This is the body of a spring balancer that hangs beside a robot's lower arm; the works needs 80 a year. Heights are from its lower end. Nested springs, the largest 216 mm across, stand on a removable cover at that end, which six screws M8 x 30 hold; the largest is 620 mm long when free. A pull plate with a guide tape 222.1 mm across slides inside. The plate and its screw reach up to 610 mm at the top of the stroke. A steel lid with a 4 mm deep spigot closes the upper end for good and carries the hanging eye. The springs load the body lengthwise with up to 19 kN, and the arm's flank lies 160 mm from the axis.

The inside has to be a smooth, round track for the guide tape, so I start from cold-drawn cylinder tube in S355, which also welds well to the lid. It is sawn to length and honed to 222.5 mm, giving the tape 0.4 mm of play and the largest spring about 3 mm all round.

Strength does not set the wall: 19 kN over 11,800 mm² is 1.6 MPa. The cover's screws do. Six M8 threads, 22 mm deep, go into the lower end on a 238 mm circle, and a 254 mm outside leaves nearly 4 mm of steel on each side of them. The tube stays 33 mm clear of the arm.

At 622 mm long, less the lid's 4 mm spigot, there are 8 mm left above the plate's screw at the top of the stroke.

The springs never come to rest in the closed body. Plate and screw take 42 mm, so even with the screw against the lid the largest spring has only 618 - 42 = 576 mm and stays squeezed by 44 mm. Together the springs then press the cover with about 2.7 kN, and its 30 mm screws would let go while they still push: the cover would fly off. So I have it drawn on and let down with three threaded rods M8 x 120 and nuts, in every other thread of the tube, and screws in the other three hold it while the rods go in or out. Washers 24 mm across go under the nuts, which would jam in the 14 mm recesses for the screws' heads. Two more nuts, locked together at each rod's tip, take a second spanner, which keeps the rod from turning out of the tube with its nut. Thread, cover, travel, washer and three nuts need 22 + 20 + 44 + 2 + 21 = 109 mm of each rod. I order one set for the works and one to go with each robot. The eye on the pull rod's lower end has to be off first: it would stop the cover after 16 mm, with the springs still squeezed by 44 - 16 = 28 mm. I ask the cover's designer to engrave its underside, in letters 5 mm high: "Springs press with 2.7 kN. Take the eye off the rod. Change every other screw for a rod M8 x 120 with a nut on a 24 mm washer and two nuts locked together at its tip. Then take out the other screws, hold each rod by its tip and let the cover down 44 mm." The model below is of the tube alone, whose six threads take screws and rods alike.

The part in FreeCAD (millimetres):

```python
"""Can tube."""

import math
import FreeCAD as App
import Part
from FreeCAD import Vector

PITCH = 1.25
TAP_DRILL = 6.8


def ring(d, count):
    angles = [math.radians(360 * k / count) for k in range(count)]
    return [Vector(d / 2 * math.cos(a), d / 2 * math.sin(a), 0) for a in angles]


def tap(d, depth):
    """A blind tapped hole going up from the origin, with its drill's deeper end and tip."""
    core = TAP_DRILL / 2
    deep = depth + 3 * PITCH
    thread = Part.makeCylinder(d / 2, depth)
    drill = Part.makeCylinder(core, deep)
    tip = Part.makeCone(core, 0, core / math.tan(math.radians(59)), Vector(0, 0, deep))
    return thread.fuse([drill, tip]).removeSplitter()


CAN_D = 254
CAN_WALL = 16
CAN_LENGTH = 622
CAN_BORE = CAN_D - 2 * CAN_WALL + 0.5
CAN_SPOTS = ring(CAN_D - CAN_WALL, 6)

tube = Part.makeCylinder(CAN_D / 2, CAN_LENGTH)
tube = tube.cut(Part.makeCylinder(CAN_BORE / 2, CAN_LENGTH))

# every other one also takes a threaded rod that lets the cover down
hole = tap(8, 22)
result = tube.cut([hole.translated(spot) for spot in CAN_SPOTS])
Part.show(result)
```
